A hand-turned dial needs a fixed mark to read against, a seat for its drag spring and a hold for its lock. One collar does all three.

Zero is the end of the fixed neck, which is 38 mm across up to there and 34.8 mm beyond. The dial, 72 mm across, begins at 10 mm with its degree lines at that edge. A drum on it, 50 mm outside, reaches forward to 2.5 mm and turns. Inside the drum sits a spring pack, 42 mm outside and 35 mm inside, from 2 to 10 mm; it pushes with 75 N towards the neck.

An M4 thumb screw, opposite the mark, presses on the drum at 5 mm with 500 N. The locked dial may pass 1.5 N m to the collar.

The mark must be adjustable all round. From -42 to -7 mm stay within 46 mm diameter, for the flange bolts. Bakes at 120 °C; 300 a year.

The spring decides how the collar sits. Its 38.1 mm bore slides on the neck until a lip, bored 35 mm and 2 mm thick, meets the neck's end. The 75 N then holds it there, and an M3 set screw only has to stop it turning. With the screw slack, the mark can be moved to any angle.

The set screw sits in a 45 mm hub, slim enough for the bolts to pass. Behind it the collar widens to 72 mm, level with the dial, and stops 0.8 mm short of it. The zero line, 5 mm long and 0.2 mm deep, runs up to that edge.

A 51 mm pocket leaves 0.5 mm round the drum. The rim outside it is 10.5 mm thick, which gives the thumb screw a long thread, so aluminium is strong enough for 500 N. The collar is turned from 6061-T6, drilled, tapped, engraved and anodised.

The part in FreeCAD (millimetres):

```python
"""Index collar.

z = 0 is the hub's front end, 8 mm before the neck's end; z rises toward the dial, and the mark is at +x.
NECK_END and the names ending in _AT count from the flange's face, 55 mm before the neck's end.
"""

import math
import FreeCAD as App
import Part
from FreeCAD import Vector

EDGE = 0.3  # broken edges
BEVEL = 1  # chamfers that show
SLIP = 0.05
M3 = 3
M4 = 4
WAVE_ID = 35
WAVE_H = 2
SHIM_T = 1
NECK_D = 38
NECK_END = 55
DIAL_D, DIAL_GAP = 72, 0.8
COLLAR_AT, COLLAR_L, COLLAR_HUB_D, COLLAR_HUB_L = 47, 17.2, 45, 7
SET_SCREW_Z, ZERO_LINE_L = 3.5, 5
SCALE_AT = COLLAR_AT + COLLAR_L + DIAL_GAP
DRAG_T = 4
THUMB_Z = 13
DRUM_D = 50
DRUM_GAP = 0.5
COLLAR_BORE, DRUM_ROOM = NECK_D + 2 * SLIP, DRUM_D + 2 * DRUM_GAP
WAVE_AT = SCALE_AT - DRAG_T - SHIM_T - WAVE_H
COLLAR_LIP, COLLAR_FLOOR = NECK_END - COLLAR_AT, WAVE_AT - SHIM_T - COLLAR_AT
COLLAR_OUT = [(COLLAR_HUB_D, 0, BEVEL), (COLLAR_HUB_D, COLLAR_HUB_L, 0.5), (DIAL_D, COLLAR_HUB_L, BEVEL), (DIAL_D, COLLAR_L, 0.2)]
COLLAR_IN = [(COLLAR_BORE, 0, EDGE), (COLLAR_BORE, COLLAR_LIP), (WAVE_ID, COLLAR_LIP, 0.2), (WAVE_ID, COLLAR_FLOOR),
             (DRUM_ROOM, COLLAR_FLOOR), (DRUM_ROOM, COLLAR_L, EDGE)]
TICK_DEEP = 0.2
TICK_ANGLE = 60
TICK_HALF = 2 * TICK_DEEP * math.tan(math.radians(TICK_ANGLE / 2))
TICK_VEE = [(DIAL_D / 2 - TICK_DEEP, 0), (DIAL_D / 2 + TICK_DEEP, -TICK_HALF), (DIAL_D / 2 + TICK_DEEP, TICK_HALF)]


def half_section(outside, inside):
    """The profile of a turned piece; corners are (diameter, z) or (diameter, z, chamfer)."""
    corners = outside + inside[::-1]
    places = [Vector(d / 2, 0, z) for d, z, *_ in corners]
    points = []
    for i, corner in enumerate(corners):
        here = places[i]
        if len(corner) == 3:
            for neighbour in (places[i - 1], places[(i + 1) % len(places)]):
                points.append(here + (neighbour - here).normalize() * corner[2])
        else:
            points.append(here)
    return Part.Face(Part.makePolygon(points + points[:1]))


collar = half_section(COLLAR_OUT, COLLAR_IN).revolve(Vector(0, 0, 0), Vector(0, 0, 1), 360)
collar = collar.cut(Part.makeCylinder(M3 / 2, COLLAR_HUB_D, Vector(0, 0, SET_SCREW_Z), Vector(1, 0, 0)))
collar = collar.cut(Part.makeCylinder(M4 / 2, DIAL_D, Vector(0, 0, THUMB_Z), Vector(-1, 0, 0)))
vee = [Vector(x, y, COLLAR_L) for x, y in TICK_VEE]
tick = Part.Face(Part.makePolygon(vee + vee[:1])).extrude(Vector(0, 0, -ZERO_LINE_L))
collar = collar.cut(tick)

result = collar
Part.show(result)
```
